In an engine with overhead valves, this lever turns a pushrod's upward stroke into a valve's downward one.

- Datum: the axis of a fixed shaft, 7.96 mm thick, and the lever's middle plane.
- Valve: a flat tip 8 mm across, 31 mm to one side and 4 mm below the axis when shut. The spring's retainer, 23 mm across, ends 2 mm below the tip.
- Pushrod: 31 mm to the other side. It carries a ball-ended M6 adjusting screw with a jam nut. The ball's foot is 5 mm below the axis.
- Cold clearance at the valve: 0.1 mm.
- Along the shaft there is room for 6.7 mm on one side of the middle plane and 6.2 mm on the other.
- Motion: 12 degrees, 30 times a second. Load: 340 N at each end. Oil mist only.
- Two in each engine, 100,000 a year.

Equal arms of 31 mm suit one profile pressed straight through, so I sinter it in steel, 12 mm wide. Only the thread and the 8 mm bore are machined. The lever is the same from both sides and fits either valve.

The valve end is a round pad of 5 mm radius, which rolls and slides on the tip as the lever turns. It is induction hardened, because it rubs with little oil. The underside rises toward it and clears the retainer.

The other arm is 7 mm thick and tapped M6 right through. Its top is flat for the jam nut. Where this arm thickens toward the hub, 14 mm from the axis, the stress is 340 × 17 / 98 = 59 MPa, which is low for sintered steel.

The hub is 17 mm across, so 4.5 mm of metal surrounds the bore.

CAD program (OpenSCAD, mm):

```openscad
// Rocker.

$fn = 96;

CAM_Y = -72;
VALVE_Y = -10;
LASH = 0.1;
PIVOT_Y = (VALVE_Y + CAM_Y) / 2;
PIVOT_Z = 268;
PIVOT_D = 8;
ROCKER_W = 12;
ARM = VALVE_Y - PIVOT_Y;
VALVE_TIP = 264;

ROCKER_TOP = 6;
TAP_D = 6;

END_R = 2;
eps = 0.01;

// Points of a quarter circle, counterclockwise from angle start
function quarter(center, r, start) = [
    for (i = [0 : $fn / 4])
        let (a = start + i * 360 / $fn)
        center + r * [cos(a), sin(a)]
];

// Extrudes a profile drawn in Y and Z across the rocker's width
module side() {
    rotate([90, 0, 90])
        linear_extrude(ROCKER_W, center = true)
            children();
}

module rocker_blank() {
    pad = VALVE_TIP + LASH - PIVOT_Z + 5;
    end = -ARM - 6;

    side() difference() {
        union() {
            polygon(concat(
                quarter([end + END_R, -1 + END_R], END_R, 180),
                [
                    [-14, -1],
                    [0, -7],
                    [ARM - 3, pad - 3],
                    [ARM, ROCKER_TOP],
                ],
                quarter([end + END_R, ROCKER_TOP - END_R], END_R, 90)
            ));
            circle(d = 17);
            translate([ARM, pad]) circle(d = 10);
        }
        circle(d = PIVOT_D);
    }
}

difference() {
    rocker_blank();
    translate([0, -ARM, -1 - eps])
        cylinder(d = TAP_D, h = ROCKER_TOP + 1 + 2 * eps);
}
```
